Design the piece that joins a robot's forearm tube to its first wrist housing. Datum: the housing's end face, plus toward the tube.

The housing has an 82 mm bore, 11.5 mm deep, and is 95 mm across. Its last 11.5 mm is only 92 mm across, and a rubber band over the screws fills that up to 95. Sixteen radial M4 countersunk screws, the first at 11.25°, come through its wall at −5.6 and reach 7.3 mm inside the bore's surface; they pull the wall inward. A 2 mm dowel stands 2.5 mm out of the face at radius 43.5 and 0°.

The tube, 90 mm outside, ends at 12. Its inside is 82.6 mm for the first 36 mm, with 6 mm cross holes at 27, at 0° and 180°.

Four 2.6 mm cables and their 9 × 20 mm plug pass through the middle. The joint carries 107 N m of bending at peak and up to 127 N m of twist, and is exposed to dust and splashes. 400 a year, please.

One turned piece does both jobs: a spigot for the housing and a sleeve for the tube. I make it from heavy 6061-T6 tube, since most of the middle is open, and leave it bright, as 6061 stands splashes bare.

The spigot is 81.93 mm, 10.5 mm long, with a 66 mm bore. Its 8 mm wall takes the screws' full 7.3 mm, and the threads run through. The bore then widens to 72 mm.

The sleeve is 82.5 mm across and 35 mm long, with a wall of 5.25 mm, and leaves 0.05 mm all round for adhesive. In bending the bond sees about 107000 / (π × 41.25² × 35) = 0.6 MPa. Two 6 mm holes let pins back it up.

Between them a 12 mm ring sets the tube's distance. It steps from 95 mm at the housing to 93 mm at the tube. A 2.1 mm hole, 3 mm deep, receives the dowel.

CAD program (build123d, mm):

```python
"""Wrist collar."""

import math
from types import SimpleNamespace as Sizes
from build123d import *

FOREARM = 896  # axis 3 to axis 4
JOINT_GAP = 7  # the ring between a housing's output end and the next link
SLIP = 0.07  # off a spigot's diameter
BOND = 0.1  # room for adhesive round a tube
LEAD_IN = 0.5
PITCH = {2.5: 0.45, 3: 0.5, 4: 0.7, 5: 0.8, 6: 1}
BOLTS = 16  # screws round each link face and in each output flange
BAND = 1.5  # height of the rubber band that covers the link screws, over its seat
HEAD_BELOW = 0.3  # the screws' heads under the band's seat
DOWEL_OUT = 2.5
FOREARM_FACE = Sizes(name="Forearm", d=128, bore=115, spigot=16, step=16, screw_at=8, screw=(5, 12), dowel=(2, 6))
WRIST_FACE = Sizes(name="Wrist", d=95, bore=82, spigot=10.5, step=11.5, screw_at=5.6, screw=(4, 12), dowel=(2, 6))
BEARING_WIDTH, TUBE_BEARING_WIDTH = 7, 4
BEARING_SHOULDER = 1.5  # behind the front bearing's outer ring: it takes the wave generator's pull
BEARING_CAP = Sizes(flange=2.5, sunk=0.7, nip=0.03, wall=2.5, lip=1, screw=(3, 8))  # clamps that ring against the shoulder, and holds the rotor's seal
COIL_GAP = 1.2  # at both ends of the potted windings
SNAP_RING = Sizes(t=1.5, wide=2.3, groove=1.6, gap=4, land=2.4)  # holds the rotor against the wave generator's pull
SEAL_FLOOR = SNAP_RING.groove + SNAP_RING.land + 1  # from the front bearing to the rotor's seal, where the shaft has stepped down to that seal's track
REAR_SPIGOT = 3
BOARD = 1.6
READ_HEAD = (7, 12, 2.5)  # radial, along the track, high
READ_GAP = 0.5  # set with a shim, then held by the ring's set screw
CABLE_PLATE = Sizes(thick=8, rim=4, bar=6, lip=2, seat=4.5, shoulder=1.5, finger=10, screw=(3, 12))  # it carries the guard tube's rear bearing and anchors the harness
HEAT_PLATE = Sizes(thick=8, wide=46, slot=22, root=29.5, fork=41.5, r=68, low=1.6, screw=(3, 16), screw_r=64.7, screw_x=16.5)  # from the transistors to a lug of the housing
WRIST_KIT = Sizes(
    name="Wrist", shaft_bore=18, nose=28, guard=(16, 12), front_bearing=(30, 42), rear_bearing=(25, 37), tube_bearing=(15, 21), snap_groove=29,
    guard_seat=Sizes(d=17, press=0.03, hub=(24, 3), collar=(21, 2)), bearing_cap=Sizes(d=63, pcd=54, screws=4),
    washer=Sizes(d=36.6, bore=31, t=0.4, free=3.4, high=1.8, newtons=60), seal=(35, 42, 4), rotor_seal=(28, 40, 7),
    wave_pcd=23, wave_screw=(2.5, 8), wave_floor=3, wave_pilot=1.5, plate=7.5, plate_screw=(3, 14), lead_hole=2.4, lead_pitch=3.6, lead_lane=36.3,
    ring=Sizes(d=32, motor_bore=21, output_bore=15, track=13.5, angle=135), post_r=33, post_spread=23, posts=(25, 11), cap_post=50,
    board_d=75, board_hole=18, neck_notch=(33, 13), hub=31, pad=None,
    harness=Sizes(name="Wrist harness", says="48 V power and signal connector, keyed, latching, 2 poles of 20 A and 4 of 3 A", size=(7, 10), high=(6, 5), grams=1.5,
                  pins=[(-1.3, -2.5, 1.7), (-1.3, 2.5, 1.7), *((2.2, y, 0.8) for y in (-3, -1, 1, 3))]),  # it passes the guard tube and the board's notch
    phases=Sizes(name="Wrist motor", says="motor connector, keyed, latching, 3 poles, 20 A", size=(5, 12), high=(6, 5), grams=1, pins=[(0, 3.6 * k, 1.6) for k in (-1, 0, 1)]),
    neck_socket=22, tube_socket=26, phase_socket=29, brake_socket=31, release_r=30, wire=2.6, phase_wire=1.8)


def stations(j):
    """Adds the places along a joint's axis, from the output back to the cap."""
    kit, gear, motor = j.kit, j.gear, j.motor
    j.gear_seat = j.front - 0.5 - gear.screw[0] - gear.high
    j.gear_face = j.gear_seat + gear.long
    j.rim = j.front + JOINT_GAP
    j.flange_face = j.rim + j.face.spigot
    j.hub_face = j.flange_face + kit.guard_seat.hub[1]
    j.seal_top = j.gear_face + kit.seal[2] + 0.5
    j.shaft_nose = j.gear_face - gear.spline + kit.wave_pilot
    j.case_top = j.gear_seat + gear.brim - 1.2
    j.bearing_cap = j.gear_seat - BEARING_CAP.sunk
    j.bearing_front = j.bearing_cap + BEARING_CAP.nip
    j.bearing_back = j.bearing_front - BEARING_WIDTH
    j.rotor_seal_floor = j.bearing_cap + SEAL_FLOOR
    j.rotor_seal_top = j.rotor_seal_floor + kit.rotor_seal[2]
    j.case_seat = j.gear_seat - j.case_flange
    j.ledge_back = j.case_seat - j.ledge
    j.case_floor = j.bearing_cap - BEARING_WIDTH - BEARING_SHOULDER
    j.stack_front = j.case_floor - COIL_GAP - motor.coil
    j.stack_back = j.stack_front - motor.stack
    j.plate_front = j.stack_back - motor.coil - COIL_GAP
    j.case_end = j.plate_front - REAR_SPIGOT
    j.plate_back = j.case_end - kit.plate
    j.board_front = j.plate_back - kit.posts[0]
    j.board_back = j.board_front - BOARD
    j.motor_ring = j.board_front + READ_HEAD[2] + READ_GAP  # the faces that are read
    j.output_ring = j.board_back - READ_HEAD[2] - READ_GAP
    j.heat_seat = j.board_back - HEAT_PLATE.low
    j.sheet_front = j.board_back - kit.posts[1]  # the cable plate
    j.sheet_back = j.sheet_front - CABLE_PLATE.thick
    j.tube_end = j.sheet_front - TUBE_BEARING_WIDTH
    j.cap_seat = j.plate_back - kit.cap_post
    return j


WRIST = stations(Sizes(
    name="Wrist", face=WRIST_FACE, kit=WRIST_KIT, speed=225,
    d=96, front=58, neck=61, crotch=3.5, seam=35, cap=Sizes(end=69, far=14, near=5, side=16, full=1.4, wall=2.5, disc=Sizes(d=58, high=5, off=-4, edge=4)),  # the cap passes the forearm by 2.8
    wall=4, ledge=8, ledge_thread=8, ledge_bore=76, case_flange=3, case_d=74, case_dowel=(3, 8), plate_pcd=67, lead_r=27.2, wire=WRIST_KIT.wire,
    gear=Sizes(size=20, ratio=100, d=90, pcd=84, screws=12, screw=(3, 25), brim=3, brim_bore=69, high=17, race=73, roller=2.8,
               long=28.5, spline=8.5, spline_d=70, out_pcd=62, out_screw=(3, 10), teeth_d=50.8,
               rated=64, peak=107, momentary=191, tilt=187, grams=(70, 240, 270, 115, 85)),
    motor=Sizes(d=60, stack=18, coil=4.5, gap_d=43, bore=33, rim=1.8, slots=18, torque=0.85, peak=2.4, rpm=3800, amps=6.3, grams=(125, 70, 85)),
    brake=Sizes(d=50, long=14, flange=1.5, disc=3, armature=2, pcd=43.5, sleeve=5, bore=24, flats=22, screw=(3, 20), torque=1, watts=8, grams=(90, 20, 10))))
FOREARM_TUBE = Sizes(d=90, wall=4)
SKIM = 0.3  # turned off a side of the drawn tubes where a collar is bonded
TUBE_PINS = 2
TUBE_PIN = 6
FOREARM_COLLAR = Sizes(face=FOREARM_FACE, tube=FOREARM_TUBE, cone_d=104, top=15, floor=-14, pin_at=-6, pin=16)
WRIST_COLLAR = Sizes(face=WRIST_FACE, tube=FOREARM_TUBE, ring_d=93, top=12, sleeve=35, bore=66, pin_at=27, pin=12)
BEND_TOP = 95
FOREARM_TUBE.long = FOREARM - BEND_TOP - FOREARM_COLLAR.floor - WRIST.neck - WRIST_COLLAR.top
FLIP = Rot(180, 0, 0)


def chamfered(outline):
    """The corners (radius, z) of an outline; a third number chamfers that corner."""
    points = []
    for k, (r, z, *cut) in enumerate(outline):
        if not cut:
            points.append((r, z))
            continue
        for other in (outline[k - 1], outline[(k + 1) % len(outline)]):
            share = cut[0] / math.dist((r, z), other[:2])
            points.append((r + (other[0] - r) * share, z + (other[1] - z) * share))
    return points


def half_section(outline):
    """A sketch to revolve about z."""
    return Face(Wire.make_polygon([(r, 0, z) for r, z in chamfered(outline)]))


def circle_of(count, radius, z, start=0, under=False):
    """Places round the axis that look up, or down if under."""
    return [Rot(0, 0, start + k * 360 / count) * Pos(radius, 0, z) * (FLIP if under else Pos()) for k in range(count)]


def spokes(count, radius, z, start=0):
    """Places round the axis that look outward."""
    return [place * Rot(0, 90, 0) for place in circle_of(count, radius, z, start)]


def drilled(places, d, depth, sink=0, counterbore=None):
    return Sizes(places=places, d=d, depth=depth, sink=sink, counterbore=counterbore, tap=0, ream=False)


def tapped(places, size, thread, pitch=None):
    """A thread that is whole to the given depth, with the tap's run-out and the drill's chip room behind it."""
    pitch = pitch or PITCH[size]
    return Sizes(places=places, d=size - pitch, depth=thread + 4 * pitch, sink=0, counterbore=None, tap=size, pitch=pitch, tap_depth=thread + 2 * pitch, ream=False)


def cut_holes(*sets):
    """Cuts each set of holes into the part that is being built."""
    for holes in sets:
        r = holes.d / 2
        wide, seat = (holes.tap or holes.d) / 2, -holes.counterbore[1] if holes.counterbore else 0
        mouth = [(holes.counterbore[0] / 2, 0), (holes.counterbore[0] / 2, seat)] if holes.counterbore else []
        mouth += [(holes.sink / 2, seat), (wide, seat + wide - holes.sink / 2)] if holes.sink else [(wide, seat)]
        if holes.tap:
            mouth += [(wide, -holes.tap_depth), (r, -holes.tap_depth)]
        cutter = Solid.revolve(half_section([(0, 0.2), (mouth[0][0], 0.2), *mouth, (r, -holes.depth), (0, -holes.depth - 0.36 * r)]).rotate(Axis.Z, 90), 360, Axis.Z)
        with Locations(*holes.places):
            add(cutter, mode=Mode.SUBTRACT)


def turned(outline, *holes):
    """A piece revolved about z, with its holes."""
    with BuildPart() as piece:
        revolve(half_section(outline), Axis.Z)
        cut_holes(*holes)
    return piece.part


def dowel_radius(face):
    return (face.d / 2 - BAND + face.bore / 2) / 2


def link_spigot_holes(face, at=Pos(), bore=0):
    """Threads and dowel hole of the part that enters a link's end. A thin wall round its bore is tapped through."""
    size, length = face.screw
    thread, wall = length - (face.d / 2 - BAND - HEAD_BELOW - face.bore / 2), (face.bore - bore) / 2
    threads = tapped([at * p for p in spokes(BOLTS, face.bore / 2, -face.screw_at, 180 / BOLTS)], size, thread if wall > thread + size else wall + 0.3)
    return threads, drilled([at * Pos(dowel_radius(face), 0, 0) * FLIP], face.dowel[0] + 0.1, DOWEL_OUT + 0.5)


def wrist_collar_outline():
    """A bright ring with a sleeve that is bonded inside the forearm tube."""
    c = WRIST_COLLAR
    spigot, sleeve, end = (c.face.bore - SLIP) / 2, (c.tube.d - 2 * c.tube.wall - BOND) / 2 + SKIM, c.top + c.sleeve
    return [(c.bore / 2 + 3, end, LEAD_IN), (sleeve, end, 0.8), (sleeve, c.top), (c.ring_d / 2, c.top, 1), (c.ring_d / 2, 3), (c.face.d / 2, 2), (c.face.d / 2, 0, 0.3),
            (spigot, 0), (spigot, -c.face.spigot, 0.8), (c.bore / 2, -c.face.spigot, 1), (c.bore / 2, 0), (c.bore / 2 + 3, 5)]


def wrist_collar_holes():
    c = WRIST_COLLAR
    return (*link_spigot_holes(c.face, bore=c.bore), drilled(spokes(TUBE_PINS, c.tube.d / 2 - c.tube.wall + SKIM, c.pin_at), TUBE_PIN, 7))


result = turned(wrist_collar_outline(), *wrist_collar_holes())
```
